Our hollow forks narrow at the tip. There each 6 mm side web ends and a separate 6 mm flange carries on, turned inward by 20.2 degrees. The two are butt-welded, and I don't want to rely on that weld alone. Design a backing piece for the inside of the joint.

Take the flange's lower edge as zero. The flat part of web and flange goes up to 26 mm; above that they curve into the top skin, with a 14 mm inside radius. The skin is 6 mm thick, its upper face is at 46, and it runs unbroken over the joint, 140 mm wide.

With a bowed pallet the tip carries 3.6 kN, 128 mm beyond the joint, shared by the fork's two sides. Each truck has four joints, so 800 pieces a year.

The piece is a strip of 6 mm S355, laser-cut and bent once by 20.2 degrees, so that it lies flat on both web and flange. It can be welded to each, clear of the butt weld.

Its height is 26 mm, all of the flat there is. Each leg is 45 mm long to the corner. The bend has R14 inside and R20 outside, which leaves it about 0.3 mm off the joint's corner.

The check leaves the butt weld out. The top skin and two splices together have a section modulus of about 6,400 mm3. The tip's moment is 3.6 kN x 128 mm = 0.46 kN m, which gives 72 MPa.

The part in OpenSCAD (millimetres):

```openscad
// Fork splice. Welded inside a fork's web and its tip's flange, it backs the butt weld between them and carries the tip's moment across.
// Here z = 0 is at its mid-height, 13 mm above the flange's lower edge.

$fn = 96;

FORK_W = 180;
FORK_T = 6;
FORK_R = 14;
FORK_TOE_H = 46;
FORK_TONGUE = 130;
FORK_POINT = 25;
FORK_LIP = 8;
SPLICE_LEG = 45;
FORK_FLAT = FORK_W / 2 - FORK_R - FORK_T;

function polar(r, degrees, centre = [0, 0]) = centre + r * [cos(degrees), sin(degrees)];

function arc(r, start, end, centre) =
    let (steps = ceil($fn * abs(end - start) / 360))
    [for (i = [0 : steps]) polar(r, start + (end - start) * i / steps, centre)];

// The section of a strip bent once, by angle, at the origin. The metal lies below the line; radius is the inside radius.
module folded(leg, angle, thickness, radius) {
    outside = radius + thickness;
    centre = [outside * tan(angle / 2), -outside];
    end = polar(leg, 180 + angle);
    polygon(concat(
        [[leg, 0]],
        arc(outside, 90, 90 + angle, centre),
        [end, polar(thickness, 270 + angle, end)],
        arc(radius, 90 + angle, 90, centre),
        [[leg, -thickness]]
    ));
}

TIP_ANGLE = atan2(FORK_FLAT - FORK_POINT, FORK_TONGUE - FORK_LIP);
SPLICE_H = FORK_TOE_H - FORK_T - FORK_R;

linear_extrude(height = SPLICE_H, center = true)
    folded(SPLICE_LEG, TIP_ANGLE, FORK_T, FORK_R);
```
